- Bumper and landing leg at the end of a quadcopter's arm.
- Datum: the motor's axis on the arm's top face; x outward, z up. The floor is at z -23.
- Arm end: a pad 3 mm thick and 27 mm wide, ending at x 13.5. It narrows to an 8 x 8 mm bar at x -21; the step in thickness is at x -15, with a 2 mm fillet in its corner.
- The motor's 27 mm base stands on the arm and must touch metal only.
- Four M3 screws come from below on a 16 mm circle, at 45° to x. Each passes a metal sleeve that bears on the arm: 4.5 mm across, 3 mm long, with a 6.5 x 0.7 mm flange at its lower end.
- Landing: up to 300 N on one foot. Grass, dust, dew.
- Quantity: 1,200 a year.

A part that meets the ground first should give and spring back, so it is TPU. At 1,200 a year a simple two-plate mould is reasonable.

A shell with walls of about 2 mm wraps the arm's end with 0.1 mm of play, which shrinks to nothing at the lower edges of the arm's thick part; the soft wall gives way there. Its rim stops 0.2 mm below the arm's top, so the motor never sits on plastic. A cone, 16 mm wide at the top and 4 mm at the floor, forms the skid.

The floor under the arm is 3.2 mm thick where the sleeves pass. Their 3 mm length squeezes it by 0.2 mm and holds the foot, while the screws clamp only metal.

Pockets between the four screw bosses, and a tapered well in the skid, thin the lumps that would sink most as they cool. The skid's last 6 mm stay solid and may still sink a little, which does no harm there. The sides have 1.5° of draft. The pockets have it too, narrowing downward: straight walls, 5.4 mm deep, would grip the core. The open end leans 4°, because the core shuts against the cavity there.

CAD program (build123d, mm):

```python
"""Foot. Origin: the motor's axis on the arm's top face; x outward, z up. The flanges of four sleeves hold it; the motor's screws clamp metal only."""

from math import cos, radians, sin, tan
from build123d import *

DIAGONAL = 245
MOTOR_R = DIAGONAL / 2
ARM_W, ARM_T = 8, 8
ARM_TOP = 23  # above the floor
ARM_ROOT = 30.5  # from the middle
PAD_T = 3
PAD_STEP, PAD_STEP_R = -15, 2  # the pad is thinned from below, outward of this line
PAD_CORNERS = [(13.5, 13.5, 5), (-3.5, 13.5, 16), (-21, ARM_W / 2, 10)]  # along the arm from the motor's axis, across, radius
MOTOR_PCD = 16  # 2207 motor: four M3 on a 16 mm cross
MOTOR_RELIEF = 7  # under the shaft's end screw
VENT_R = 9.2
FOOT_CORNERS = [(15.5, 15.5, 7), (-4, 15.5, 18), (-18.5, 7.7, 0)]
FOOT_RIM, FOOT_PARTING, FOOT_SIDE = 0.2, 1.2, 10.4  # below the arm's top
FOOT_DRAFT, FOOT_PLAY = 1.5, 0.1
FOOT_SHUT_OFF = 4  # lean of the open end, where the mould's core shuts on the cavity
FOOT_WALL, FOOT_WELL, FOOT_BOSS, FOOT_POCKET = 2, 14, 10, 3.5
FOOT_COUNTERBORE, FOOT_SQUEEZE = 6.8, 0.2
LIMITER_D = 4.5
LIMITER_L = 3
SKID_TOP_D, SKID_D = 16, 4
MOTOR_HOLES = [(MOTOR_PCD / 2 * cos(radians(a)), MOTOR_PCD / 2 * sin(radians(a))) for a in range(45, 360, 90)]


def outline(corners):
    """A polygon through (x, y, radius) corners, each rounded by its radius."""
    with BuildSketch(mode=Mode.PRIVATE) as shape:
        with BuildLine():
            Polyline([corner[:2] for corner in corners], close=True)
        make_face()
        for x, y, radius in corners:
            if radius:
                fillet(shape.vertices().sort_by_distance((x, y, 0))[0], radius)
    return shape.sketch


def across_x(half):
    """Corners of the +y half, and their twins."""
    return half + [(x, -y, r) for x, y, r in reversed(half)]


def arm_outline():
    return outline(across_x(PAD_CORNERS + [(ARM_ROOT - MOTOR_R, ARM_W / 2, 0.5)]))


def foot_body():
    """The foot's outside: a bumper with a landing skid under it, widest just below its rim."""
    with BuildPart() as body:
        with BuildSketch(Plane.XY.offset(-FOOT_PARTING)):
            add(outline(across_x(FOOT_CORNERS)))
        widest = body.pending_faces[0]
        extrude(amount=FOOT_SIDE - FOOT_PARTING, dir=(0, 0, -1), taper=FOOT_DRAFT)
        chamfer(body.edges().group_by(Axis.Z)[0].filter_by(lambda e: e.center().X > FOOT_CORNERS[-1][0] + 1), 1)
        split(bisect_by=Plane((FOOT_CORNERS[-1][0], 0, -FOOT_PARTING), z_dir=(1, 0, tan(radians(FOOT_SHUT_OFF)))))
        extrude(widest, amount=FOOT_PARTING - FOOT_RIM, dir=(0, 0, 1), taper=25)
        with Locations((0, 0, -ARM_TOP)):
            Cone(SKID_D / 2, SKID_TOP_D / 2, ARM_TOP - FOOT_SIDE, align=(Align.CENTER, Align.CENTER, Align.MIN))
    return body.part


def foot_nest():
    """The room for the arm's end, and the pockets that keep the foot's walls even."""
    with BuildPart() as nest:
        with BuildSketch(Plane.XY.offset(-PAD_T)):
            add(arm_outline())
            offset(amount=FOOT_PLAY)
        extrude(amount=PAD_T, dir=(0, 0, 1), taper=-FOOT_DRAFT)
        with BuildSketch(Plane.XY.offset(-ARM_T - FOOT_PLAY)):
            add(arm_outline())
            with Locations((PAD_STEP + PAD_STEP_R + FOOT_PLAY, 0)):
                Rectangle(20, 40, align=(Align.MAX, Align.CENTER), mode=Mode.INTERSECT)
        extrude(amount=ARM_T + FOOT_PLAY - PAD_T, dir=(0, 0, 1), taper=-FOOT_DRAFT)
        with BuildSketch(Plane.XY.offset(-PAD_T)):
            Circle(MOTOR_RELIEF / 2)
        extrude(amount=-FOOT_WELL, taper=8)
        with BuildSketch(Plane.XY.offset(-PAD_T)):
            add(arm_outline())
            with Locations((min(x for x, _ in MOTOR_HOLES) + FOOT_WALL, 0)):
                Rectangle(40, 40, align=(Align.MIN, Align.CENTER), mode=Mode.INTERSECT)
            Circle(MOTOR_PCD / 2, mode=Mode.SUBTRACT)
            with Locations(*MOTOR_HOLES):
                Circle(FOOT_BOSS / 2, mode=Mode.SUBTRACT)
            with PolarLocations(MOTOR_PCD, 4, 45):
                Rectangle(MOTOR_PCD, FOOT_WALL, mode=Mode.SUBTRACT)
            with Locations((-VENT_R, 0)):
                Circle(FOOT_POCKET / 2)
        extrude(amount=FOOT_SIDE - FOOT_WALL - PAD_T, dir=(0, 0, -1), taper=FOOT_DRAFT)
    return nest.part


floor = LIMITER_L + FOOT_SQUEEZE
with BuildPart() as foot:
    add(foot_body())
    add(foot_nest(), mode=Mode.SUBTRACT)
    with BuildSketch(Plane.XY.offset(-PAD_T)):
        with Locations(*MOTOR_HOLES):
            Circle(LIMITER_D / 2)
    extrude(amount=-floor, mode=Mode.SUBTRACT)
    with BuildSketch(Plane.XY.offset(-PAD_T - floor)):
        with Locations(*MOTOR_HOLES):
            Circle(FOOT_COUNTERBORE / 2)
    extrude(amount=-ARM_TOP, taper=-FOOT_DRAFT, mode=Mode.SUBTRACT)

result = foot.part
```
